In the gearbox of a truck's drive wheel, a small upright bevel pinion runs in two taper roller bearings. This part carries them, so that the pinion can be built up on a bench and lowered in as a unit.

Datum: the gearbox floor, z up, on the pinion's axis.
- The housing has a 48 mm bore below the floor, open to z = -69, and four M5 threads on a 60 mm circle.
- Bearings are 17 x 40 x 13.25 mm with cups 11 mm wide. The cones' large ends face outward, at z = -44 and z = 5.
- A spacer 23 mm across turns between them.
- A gear turns above, with its underside at z = 11. M5 screw heads are 5 mm high.
- Peak tooth force is about 6 kN, at z = -57.
- The part runs in grease.
- 300 a year.

The tooth force acts below both bearings, so they should stand wide apart and be held in true line. One flanged sleeve does this, turned from C45 bar.

Each cup seat is bored to 39.96 mm for a press fit. The shoulders lie at z = -30.75 and -8.25, which is 13.25 mm inside the cones' outer faces. Between them the bore narrows to 34 mm: enough of a step to back the cups, and 5.5 mm clear of the spacer all round.

The outside is 47.95 mm, an easy fit in the 48 mm bore, so the finished unit drops in without force on the rollers. The flange is 72 mm across to take the four screws.

Height decides the flange's thickness. With 5 mm of flange and 5 mm of screw head, 1 mm is left under the gear.

CAD program (CadQuery, mm):

```python
"""Pinion cartridge. The gearbox floor, z = 0 in the brief, lies at z = 200 here."""

import cadquery as cq

PLAY = 0.05  # off the shaft, in running fits and on spigots
CUP_TIGHT = 0.04
LEAD = 0.5  # lead-in chamfer
CLEAR = {3: 3.4, 4: 4.5, 5: 5.5, 6: 6.6, 8: 9, 10: 11, 12: 13.5}  # ISO 273 clearance holes
PINION_BEARING = (17, 40, 13.25, 12, 11)  # ISO 355: 30203
PINION_CUP = PINION_BEARING[1] - CUP_TIGHT
CARTRIDGE_D = 48
CARTRIDGE_FLANGE = 72
CARTRIDGE_T = 5
CARTRIDGE_PCD = 60
CARTRIDGE_LOW = 158
COLLAR_Z = 156
TRAY_FLOOR = 200


def turned(*corners):
    """A round piece from its half section: corners (diameter, z)."""
    return (
        cq.Workplane("XZ")
        .polyline([(d / 2, z) for d, z in corners])
        .close()
        .revolve(360, (0, 0, 0), (0, 1, 0))
    )


CUP_LOW, CUP_HIGH, CARTRIDGE_WAIST = COLLAR_Z + PINION_BEARING[2], TRAY_FLOOR + CARTRIDGE_T - PINION_BEARING[2], 34

top, seat = TRAY_FLOOR + CARTRIDGE_T, PINION_CUP
sleeve = (
    turned(
        (seat, CARTRIDGE_LOW),
        (CARTRIDGE_D - PLAY, CARTRIDGE_LOW),
        (CARTRIDGE_D - PLAY, TRAY_FLOOR),
        (CARTRIDGE_FLANGE, TRAY_FLOOR),
        (CARTRIDGE_FLANGE, top),
        (seat, top),
        (seat, CUP_HIGH),
        (CARTRIDGE_WAIST, CUP_HIGH),
        (CARTRIDGE_WAIST, CUP_LOW),
        (seat, CUP_LOW),
    )
    .faces("<Z or >Z")
    .edges()
    .chamfer(LEAD)
)
sleeve = (
    sleeve.copyWorkplane(cq.Workplane("XY", origin=(0, 0, top)))
    .polarArray(CARTRIDGE_PCD / 2, 45, 360, 4)
    .hole(CLEAR[5])
)

result = sleeve
```
